- Pivot housing at each end of two steel links in a lifting arm: 4 per machine, 240 a year.
- Datum: the pivot axis, and the middle of the boss's length.
- Two bearings, 35 x 72 x 17 mm, one at each end, outer rings fixed. A 44 mm spacer tube runs between their inner rings, which are 70 mm apart.
- The boss swings in a fork 110 mm wide inside. Shields of 76 mm diameter on the fork's side must not rub on it.
- The link is a square tube, 70 or 50 mm wide, that meets the boss from one side, centred. Both are joined for good. One boss in four also passes through two 12 mm plates, which start 35 mm either side of the middle and are joined to it.
- Worst load: 21 kN on one bearing, when the link is lifted and twisted at once.
- Both bosses of a link need parallel axes, 2,030 mm apart.

Heat from joining the link would spoil finished bearing seats, and the two axes have to be parallel. So the boss is turned from thick S355 tube with stock left in the seats, welded to its link, and only then bored to size together with the boss at the far end.

It is 104 mm long, which leaves 3 mm on each side in the fork for the shields. The seats are 17 mm deep, so the rings end flush, and 0.03 mm under 72 mm for a press fit. Between them the bore narrows to 64 mm. That forms 4 mm shoulders, 70 mm apart, and still clears the 44 mm spacer by 10 mm all round.

The outside is 86 mm. This leaves 7 mm of wall around each seat and 11 mm in the middle, where the tube is welded on. On the seat's projected area, 21 kN is 21,000 / (72 × 17) = 17 MPa.

The model, in CadQuery:

```python
"""Link boss."""

import cadquery as cq

PRESS = 0.03  # interference of bearing rings, on the diameter
LEAD_IN = 1
BOSS_D, BOSS_L, BOSS_BORE = 86, 104, 64
PIVOT_OD = 72
PIVOT_W = 17

seat_d = PIVOT_OD - PRESS

result = (
    cq.Workplane("XY")
    .cylinder(BOSS_L, BOSS_D / 2)
    .faces(">Z").workplane()
    .cboreHole(BOSS_BORE, seat_d, PIVOT_W)
    .faces("<Z").workplane()
    .circle(seat_d / 2)
    .cutBlind(-PIVOT_W)
    .faces("<Z or >Z").edges()
    .chamfer(LEAD_IN)
)
```
